This is the body of a 4 g servo; it carries motor, sensor and gear axles. Datum: middle of its top face, z up, x toward the lead. 100,000 a year.
- Airframe pocket: 19.9 x 8.5 mm.
- Top case seats at z = 0, bottom cover at z = -8.3. Locate both.
- From below: motor 6 x 10.3 at x = -6.1, nose 2 x 0.4, front at z = -2.9; potentiometer 6.2 x 2.6 at x = 5.5, top at z = -2.9, with a 4 mm wide tab toward the motor.
- From above: bearing 1 x 3 x 1 at x = 5.5, top at z = -1.35; pins 0.6 at x = -2.5 and 1.0 at x = 1.5, feet at z = -3.1 and -3.6.
- Gear undersides on those three axes: z = -0.2, -2.1, -1.15; radius up to 3.3.
- Four 1 mm screws pass at (-8.85, ±3.15) and (8.55, ±2.85).
- Three 0.7 mm wires leave at the lower seam.
- Keep down a board whose top is at z = -12.2.
- 20 N down on gear 3; damp, 60 °C.

Parts enter from both ends, so I put a fixed deck between two mould cores and mould the case in nylon, which fills 0.6 mm walls. Outside it is 19.7 x 8.3 mm at the lower seam and narrows upward by 0.5 degrees. The deck is 0.6 mm thick with its top at z = -2.3, which makes a well for the lowest gears.

That is too thin to hold pins, so a rib 1.3 mm deep runs under it and bosses stand on it. Pin seats are 0.02 mm tight. The bearing's is 0.05, because swelling and heat take about 0.034. An arc beside the bearing carries gear 3 and its 20 N.

Motor and potentiometer sit in pockets with crush ribs, four and three. The ribs grip by 0.08 mm across; damp and 60 °C take about 0.07 of it, and the mould's tolerance of 0.03 can take the rest. Ribs alone may then let both turn, so each also needs a dab of flexible epoxy at its pocket's mouth, once it is home. Five lips, 1.7 mm above the seam, pilot the top case. Two tongues pilot the cover and end 0.1 mm over the board. The wires leave by a 2.14 x 0.72 mm notch, with a rib that bites 0.15 mm into them.

CAD program (FreeCAD, mm):

```python
"""Middle case. Origin: the middle of the upper seam."""

import math
import FreeCAD as App
import Part
from FreeCAD import Vector

CASE_L = 19.7
CASE_W = 8.3
LOWER_SEAM, DECK_Z = 6.6, 14.9
MIDDLE_H = DECK_Z - LOWER_SEAM
CORNER_R, SEAM_BREAK, COVER_STEP = 0.5, 0.08, 0.03
WALL = 0.6
WELL_H, WELL_END_R, DECK_T = 2.3, 3.1, 0.6  # the gear deck is sunk into the middle case, and the first two meshes run in this well
DECK_FOOT = -WELL_H - DECK_T
DRAFT = 0.5
SLOPE = math.tan(math.radians(DRAFT))
DECK_L, DECK_W = CASE_L - 2 * SLOPE * MIDDLE_H, CASE_W - 2 * SLOPE * MIDDLE_H
INSIDE_R = 0.2
FIT, EASE = 0.06, 0.05  # play a side at lips and tongues, and the least break or gap
LEAD_IN, PIN_LEAD_IN = 0.3, 0.15  # chamfers of pockets and lips, and of holes of about 1 mm
STAGES = [(0.15, 9, 39, 0.6, 22.5, 0.4), (0.2, 9, 31, 0.6, 25, 0.3), (0.2, 10, 30, 1.0, 25, 0.25), (0.25, 9, 23, 1.8, 25, 0.25), (0.25, 9, 23, 2.8, 25, 0.4)]
CENTRES = [m * (pinion + wheel) / 2 for m, pinion, wheel, *_ in STAGES]
WHEEL_GAP = 0.35
FLOOR_GAP = 0.2
LEVELS = [FLOOR_GAP - WELL_H + sum(s[3] + WHEEL_GAP for s in STAGES[:k]) for k in range(5)]  # each wheel's underside
OUTPUT_X = 5.5
PIN_B_X = OUTPUT_X - CENTRES[4]
PIN_A_X = PIN_B_X - CENTRES[1]
MOTOR_X = PIN_A_X - CENTRES[0]
PIN_A_D = 0.6
PIN_A_FOOT = -3.1
PIN_B_D = 1.0
PIN_B_FOOT = -3.6
SEAT_GRIP = 0.02  # both pins are pressed into the deck and dowel the top case
PAD_D = 1.7
PIN_BOSS_D = 2.4
PIN_RIB_W = 1.9
PIN_RIB_H = 1.3
GEAR_ROOM_R, ROOM_STRAIGHT_X, GEAR_1_ROOM_R, REST_ANGLE = 3.32, 3.9, 3.12, 240
MOTOR_D = 6
MOTOR_NOSE_D = 2
POT_D = 6.2
POT_H = 2.6
POT_TAB_W = 4.0
POT_TAB_REACH = 4.3
BEARING_D = 3
BEARING_H = 1
BEARING_OUTER_D = 2.4
BEARING_TOP = LEVELS[1] - FLOOR_GAP
BEARING_GRIP = 0.05  # the seat stays tight when the nylon is damp and warm
POCKET_PLAY, MOTOR_POCKET_H, SPIGOT_PLAY = 0.06, 4.0, 0.02
CRUSH_R = 0.3
CRUSH_GRIP = 0.04
OPEN_SCREWS = [(-8.85, side * 3.15) for side in (-1, 1)]
SUNK_SCREWS = [(8.55, side * 2.85) for side in (-1, 1)]
SCREWS = OPEN_SCREWS + SUNK_SCREWS
CLEAR_D = 1.15
COLUMN_R = 1.05
LIP_T, LIP_H, END_LIP_L, SIDE_LIPS = 0.5, 1.7, 2.0, [(-5.5, 2.4), (3.55, 0.7)]  # x and length; the lips enter before the pins do
TONGUE_L = 3.0
TONGUE_T = 0.65
BOARD_T = 0.8
BOARD_Z = 1.9
BOARD_TOP, BOARD_PLAY = BOARD_Z + BOARD_T, 0.1
LEAD_D = 0.7
NOTCH_PLAY = 0.02
PINCH_H, PINCH_W = 0.15, 0.3  # a rib in the notch bites the insulation
X, Z = Vector(1, 0, 0), Vector(0, 0, 1)


def polygon(*points):
    return Part.Face(Part.makePolygon([Vector(*p) for p in points + points[:1]]))


def drafted(corners, z, height):
    """The outline drawn up (or down) from z, narrowing by the mould's draft. Its corners are (x, y, radius), counterclockwise."""
    wires = []
    for level, inset in ((z, 0), (z + height, abs(height) * SLOPE)):
        points = [Vector(x, y, level) for x, y, r in corners]
        bends = []
        for i, (x, y, r) in enumerate(corners):
            u = (points[i] - points[i - 1]).normalize()
            v = (points[(i + 1) % len(points)] - points[i]).normalize()
            tip = points[i] + Z.cross(u + v) * (inset / (1 + u.dot(v)))
            if r == 0:
                bends.append((tip,))
                continue
            way = math.copysign(1, u.cross(v).z)
            r -= way * inset
            tangent = r * math.tan(u.getAngle(v) / 2)
            start, end = tip - u * tangent, tip + v * tangent
            centre = start + Z.cross(u) * (way * r)
            bends.append((start, centre + (tip - centre).normalize() * r, end))
        edges = []
        for i, bend in enumerate(bends):
            if len(bend) == 3:
                edges.append(Part.Arc(*bend).toShape())
            edges.append(Part.LineSegment(bend[-1], bends[(i + 1) % len(bends)][0]).toShape())
        wires.append(Part.Wire(edges))
    return Part.makeLoft(wires, True, True)


def drafted_room(length, width, round_r, z, height):
    """The inside of the middle case: round about the output axis, with columns at the motor end."""
    half_w, end_x = width / 2 - WALL, WALL - length / 2
    column_x, column_y = OPEN_SCREWS[1][0] + COLUMN_R, OPEN_SCREWS[1][1] - COLUMN_R
    corners = [
        (end_x, -column_y, INSIDE_R),
        (column_x, -column_y, COLUMN_R),
        (column_x, -half_w, INSIDE_R),
        (ROOM_STRAIGHT_X, -half_w, 0),
        (OUTPUT_X, -round_r / 2, 0),
        (OUTPUT_X, round_r / 2, 0),
        (ROOM_STRAIGHT_X, half_w, 0),
        (column_x, half_w, INSIDE_R),
        (column_x, column_y, COLUMN_R),
        (end_x, column_y, INSIDE_R),
    ]
    round_end = Part.makeCone(round_r, round_r - abs(height) * SLOPE, abs(height), Vector(OUTPUT_X, 0, z), Vector(0, 0, math.copysign(1, height)))
    return drafted(corners, z, height).fuse(round_end).removeSplitter()


def bore(d, depth, chamfer_size, draft=0):
    """A cored hole from z = 0 upward, with a lead-in at its mouth."""
    profile = polygon((0, 0, 0), (d / 2 + chamfer_size, 0, 0), (d / 2, 0, chamfer_size), (d / 2 - depth * math.tan(math.radians(draft)), 0, depth), (0, 0, depth))
    return profile.revolve(Vector(0, 0, 0), Z, 360)


def downward(shape, x, y, z):
    return shape.rotated(Vector(0, 0, 0), X, 180).translated(Vector(x, y, z))


def rib(outline, foot, foot_l, top, top_l):
    """An outline in y and z, drawn along x between two sloping ends."""
    body = polygon(*[(-CASE_L / 2, y, z) for y, z in outline]).extrude(Vector(CASE_L, 0, 0))
    ends = polygon((-foot_l / 2, -CASE_W, foot), (foot_l / 2, -CASE_W, foot), (top_l / 2, -CASE_W, top), (-top_l / 2, -CASE_W, top))
    return body.common(ends.extrude(Vector(0, 2 * CASE_W, 0)))


def tongues():
    """Ribs on the middle case's side walls, which run on down to the board."""
    foot, root = BOARD_TOP + BOARD_PLAY - DECK_Z, DECK_FOOT + DECK_T / 2
    face_y, back_y = CASE_W / 2 - WALL - COVER_STEP - FIT, CASE_W / 2 - WALL / 2
    tip_y, lean = face_y + (foot + MIDDLE_H) * SLOPE, (root - foot) * SLOPE
    outline = [(tip_y - TONGUE_T, foot), (tip_y - LEAD_IN, foot), (tip_y + 2 * LEAD_IN * SLOPE, foot + 2 * LEAD_IN), (face_y, -MIDDLE_H), (back_y, -MIDDLE_H), (back_y, root), (tip_y - TONGUE_T - lean, root)]
    tongue = rib(outline, foot, TONGUE_L, root, TONGUE_L + 2 * lean)
    return [tongue, tongue.rotated(Vector(0, 0, 0), Z, 180)]


def lip(length):
    """It stands on the deck against the well's wall, which is y = 0, and reaches up into the top case with a lead-in."""
    lean = (WELL_H + LIP_H) * SLOPE
    outline = [(WALL / 2, -WELL_H), (WALL / 2, 0), (-FIT, 0), (-FIT - (LIP_H - LEAD_IN) * SLOPE, LIP_H - LEAD_IN), (-LEAD_IN, LIP_H), (lean - FIT - LIP_T, LIP_H), (-FIT - LIP_T, -WELL_H)]
    return rib(outline, -WELL_H, length, LIP_H, length - 2 * lean)


def crush_ribs(x, d, depth, count, first_angle):
    """Round ribs with pointed ends, in a pocket that opens downward from the deck and takes a body of diameter d."""
    r, length = d / 2 - CRUSH_GRIP + CRUSH_R, depth - 3 * LEAD_IN
    ribs = []
    for k in range(count):
        angle = math.radians(first_angle + k * 360 / count)
        foot = Vector(x + r * math.cos(angle), r * math.sin(angle), DECK_FOOT - length)
        ribs.append(Part.makeCylinder(CRUSH_R, length, foot))
        ribs.append(Part.makeCone(CRUSH_R / 3, CRUSH_R, 2 * LEAD_IN, foot - Z * (2 * LEAD_IN)))
    return ribs


def pocket_walls():
    """What hangs under the deck: the pockets for motor and potentiometer, and the rib that seats both pins."""
    motor_r, pot_r = MOTOR_D / 2 + POCKET_PLAY, POT_D / 2 + POCKET_PLAY
    blocks = []
    for x, r, way, depth, reach, nose_w in ((MOTOR_X, motor_r, 1, MOTOR_POCKET_H, motor_r + WALL, motor_r), (OUTPUT_X, pot_r, -1, POT_H, pot_r, POT_TAB_W + 2 * WALL)):
        nose = x + way * reach
        corners = [(-way * CASE_L / 2, -CASE_W / 2, 0), (x + way * r / 3, -CASE_W / 2, 0), (nose, -nose_w / 2, 0), (nose, nose_w / 2, 0), (x + way * r / 3, CASE_W / 2, 0), (-way * CASE_L / 2, CASE_W / 2, 0)][::way]
        blocks.append(drafted(corners, DECK_FOOT, -depth))
    walls = blocks[0].fuse(blocks[1])
    tab_l, tab_w = POT_TAB_REACH + 1, POT_TAB_W + 2 * POCKET_PLAY
    walls = walls.cut(Part.makeBox(tab_l, tab_w, POT_H - PIN_RIB_H, Vector(OUTPUT_X - tab_l, -tab_w / 2, DECK_FOOT - POT_H)))
    walls = walls.fuse(Part.makeBox(CASE_L / 2, PIN_RIB_W, PIN_RIB_H, Vector(-CASE_L / 4, -PIN_RIB_W / 2, DECK_FOOT - PIN_RIB_H))).removeSplitter()
    motor_pocket = bore(2 * (motor_r + MOTOR_POCKET_H * SLOPE), MOTOR_POCKET_H, LEAD_IN, DRAFT)
    walls = walls.cut(motor_pocket.translated(Vector(MOTOR_X, 0, DECK_FOOT - MOTOR_POCKET_H)))
    return walls.cut(bore(2 * pot_r, POT_H, LEAD_IN).translated(Vector(OUTPUT_X, 0, DECK_FOOT - POT_H)))


seat_d, bearing_boss_r = BEARING_D - BEARING_GRIP, BEARING_D / 2 + WALL
room = drafted_room(CASE_L, CASE_W, POT_D / 2 + POCKET_PLAY + MIDDLE_H * SLOPE, -MIDDLE_H, MIDDLE_H + DECK_FOOT)
room = room.cut(pocket_walls())

case = drafted([(x * CASE_L / 2, y * CASE_W / 2, CORNER_R + MIDDLE_H * SLOPE) for x, y in ((-1, -1), (1, -1), (1, 1), (-1, 1))], -MIDDLE_H, MIDDLE_H)
case = case.makeChamfer(SEAM_BREAK, [e for e in case.Edges if e.BoundBox.ZLength < SEAM_BREAK])
case = case.cut(room)
case = case.multiFuse(crush_ribs(MOTOR_X, MOTOR_D, MOTOR_POCKET_H, 4, 45) + crush_ribs(OUTPUT_X, POT_D, POT_H, 3, 0)).removeSplitter()

# notch for the lead, with the rib that pinches it on the cover's rim
notch_w = 3 * LEAD_D + 2 * NOTCH_PLAY
case = case.cut(Part.makeBox(6 * WALL, notch_w, LEAD_D + NOTCH_PLAY, Vector(CASE_L / 2 - 3 * WALL, -notch_w / 2, -MIDDLE_H)))
pinch = Part.makeBox(PINCH_W, 4 * LEAD_D, 2 * PINCH_H, Vector(CASE_L / 2 - WALL / 2 - PINCH_W / 2, -2 * LEAD_D, LEAD_D - PINCH_H - MIDDLE_H))

# two tongues pilot the bottom cover and keep the board on its ledges
case = case.multiFuse([pinch] + tongues()).removeSplitter()

# the gear well, its relief under gear 3, and five lips that pilot the top case
case = case.cut(drafted_room(DECK_L, DECK_W, WELL_END_R, 0, -WELL_H))
case = case.cut(Part.makeCylinder(GEAR_ROOM_R, FLOOR_GAP - LEVELS[2], Vector(OUTPUT_X, 0, LEVELS[2] - FLOOR_GAP)))
lips = [lip(END_LIP_L).rotated(Vector(0, 0, 0), Z, 90).translated(Vector(WALL - DECK_L / 2, 0, 0))]
for x, length in SIDE_LIPS:
    for angle in (0, 180):
        side_lip = lip(length).translated(Vector(0, DECK_W / 2 - WALL, 0))
        lips.append(side_lip.rotated(Vector(0, 0, 0), Z, angle).translated(Vector(x, 0, 0)))
case = case.multiFuse(lips).removeSplitter()

# pin B's boss is tied to the bearing's
boss_h = WELL_H + BEARING_TOP
boss = Part.makeCylinder(bearing_boss_r, boss_h, Vector(OUTPUT_X, 0, -WELL_H)).multiFuse([
    Part.makeBox(CENTRES[4], 2 * WALL, boss_h, Vector(PIN_B_X, -WALL, -WELL_H)),
    Part.makeCylinder(PIN_BOSS_D / 2, boss_h, Vector(PIN_B_X, 0, -WELL_H)),
]).removeSplitter()
boss = boss.cut(Part.makeCylinder(GEAR_1_ROOM_R, boss_h, Vector(PIN_A_X, 0, -WELL_H)))
case = case.fuse(boss).removeSplitter()

# thrust pads under gears 1 and 2, and the arc that gear 3 rests on, which is open toward gear 2
pads = [Part.makeCylinder(PAD_D / 2, FLOOR_GAP, Vector(x, 0, z - FLOOR_GAP)) for x, z in ((PIN_A_X, LEVELS[0]), (PIN_B_X, LEVELS[1]))]
rest_foot, rest_h = Vector(OUTPUT_X, 0, BEARING_TOP), LEVELS[2] - BEARING_TOP
rest = Part.makeCylinder(bearing_boss_r, rest_h, rest_foot, Z, REST_ANGLE).rotated(rest_foot, Z, -REST_ANGLE / 2)
rest = rest.cut(Part.makeCylinder(seat_d / 2 + PIN_LEAD_IN, rest_h, rest_foot))
case = case.multiFuse(pads + [rest]).removeSplitter()

# seats for bearing, pins and the motor's nose, and the screw holes
case = case.cut(downward(bore(seat_d, BEARING_H, PIN_LEAD_IN), OUTPUT_X, 0, BEARING_TOP))
case = case.cut(Part.makeCylinder(BEARING_OUTER_D / 2, BEARING_TOP - DECK_FOOT, Vector(OUTPUT_X, 0, DECK_FOOT)))
for x, d, mouth, foot in ((PIN_A_X, PIN_A_D, LEVELS[0], PIN_A_FOOT), (PIN_B_X, PIN_B_D, LEVELS[1], PIN_B_FOOT)):
    case = case.cut(downward(bore(d - SEAT_GRIP, mouth - foot, PIN_LEAD_IN), x, 0, mouth))
case = case.cut(bore(MOTOR_NOSE_D + SPIGOT_PLAY, DECK_T, PIN_LEAD_IN).translated(Vector(MOTOR_X, 0, DECK_FOOT)))
for x, y in SCREWS:
    case = case.cut(bore(CLEAR_D, MIDDLE_H, 2 * EASE).translated(Vector(x, y, -MIDDLE_H)))

result = case.removeSplitter()
Part.show(result)
```
